Between each wheel holder of a climbing robot and the arm above it goes a spacer that sets how hard a spring of 0.42 N/mm presses both wheels on the wall; the aim is 1.3 N in all. Were holder and arm to touch, the tyres would stand 1.85 mm beyond the disk at rest, every millimetre of spacer adds one, and the disk works 0.2 mm off the wall. The holder's face is 19.5 x 10 mm with a 9 x 4 mm tenon at its centre, which passes on into a 9.4 x 4.4 mm mortise; twenty are needed a year, and users will swap them for other thicknesses, from 1 to 3 mm: under 0.9 mm the tenon, 8.4 mm long, meets the end of its 7.5 mm deep mortise, and over 3 mm it draws back from the set screw that locks it there.

The preload gives the thickness. 1.3 N at 0.42 N/mm takes 3.1 mm of spring travel. With the 0.2 mm film, the tyres must stand 3.3 mm beyond the disk. They already stand 1.85 mm, so 1.45 mm is missing. A 1.5 mm sheet gives 1.32 N.

Sheet stock sets the height without any machining, so the shim is cut from acetal on the laser, and another thickness is the same cut in another sheet. The outline follows the holder's face, 19.5 x 10 mm, with 0.3 mm corners. The window is 9.4 x 4.4 mm, which leaves 0.2 mm round the tenon: the shim drops on by hand and can't slip out.

The part in CadQuery (millimetres):

```python
"""Shim."""

import cadquery as cq

TIP_W = 10
HOLDER_L = 19.5
SHIM_T = 1.5
TENON = (9, 4, 8.4)
TENON_PLAY = 0.2  # on every side of the tenon; also the radius of the window's corners

window = (
    cq.Workplane("XY")
    .rect(TENON[0] + 2 * TENON_PLAY, TENON[1] + 2 * TENON_PLAY)
    .extrude(SHIM_T)
    .edges("|Z")
    .fillet(TENON_PLAY)
)

shim = (
    cq.Workplane("XY")
    .rect(HOLDER_L, TIP_W)
    .extrude(SHIM_T)
    .edges("|Z")
    .fillet(0.3)
    .cut(window)
)

result = shim
```
